- Carries the undriven end of a cutting machine's bridge along a plain steel rail.
- Rail: top of a 101.6 mm square tube with about 87 mm of flat. Its sideways position may wander by ±10 mm, and the wheel must neither steer nor bind.
- Axle: 12 mm diameter, its centre 37.5 mm above the rail. A collar in its middle, 15 mm in diameter and 24 long, sets two 6001 bearings (12 × 28 × 8) apart.
- Room between the leg's side plates: 98.9 mm.
- Load: up to 1.2 kN a wheel; 12 m/min.
- Dust and spatter on the rail; a scraper runs ahead.
- 80 wheels a year.

Since the rail wanders, the wheel has no flange: a plain cylinder 75 mm in diameter and 40 wide. On 87 mm of flat it can drift 23 mm either way.

I turn it from C45, which resists wear better than the rail. With 2 mm chamfers, 36 mm of tread carries the load: 33 N/mm, and a contact pressure of 0.418 × √(33 × 210,000 / 37.5) ≈ 180 MPa. That is low enough for a mild steel rail.

Each face has a bearing seat 8 mm deep, bored to 27.99 mm for a light press fit, with a 0.5 mm lead-in. The floors of the seats are 24 mm apart, to match the axle's collar. A 24 mm bore runs between them. It leaves a 2 mm shoulder behind each outer ring and clears the collar by 4.5 mm. Two chuckings finish it.

The part in build123d (millimetres):

```python
"""Leg wheel."""

from functools import cache
from build123d import *

PRESS = 0.01
WHEEL_D = 75
WHEEL_WIDE = 40
WHEEL_BORES = (24, 28 - PRESS)
WHEEL_SEAT = 8


def outline(points, radius=0):
    with BuildSketch() as shape:
        Polygon(*points, align=None)
        if radius:
            fillet(shape.vertices(), radius)
    return shape.sketch


def half_section(points):
    """(radius, z) points, to be revolved about z."""
    return Plane.XZ * outline(points)


@cache
def make_leg_wheel():
    # Unflanged, on two 6001 bearings
    half, floor, (shoulder, seat) = WHEEL_WIDE / 2, WHEEL_WIDE / 2 - WHEEL_SEAT, [d / 2 for d in WHEEL_BORES]
    end = [(shoulder, floor), (seat, floor), (seat, half - 0.5), (seat + 0.5, half), (WHEEL_D / 2 - 2, half), (WHEEL_D / 2, half - 2)]
    with BuildPart() as wheel:
        revolve(half_section([(r, -z) for r, z in end] + end[::-1]), Axis.Z)
    return wheel.part


result = make_leg_wheel()
```
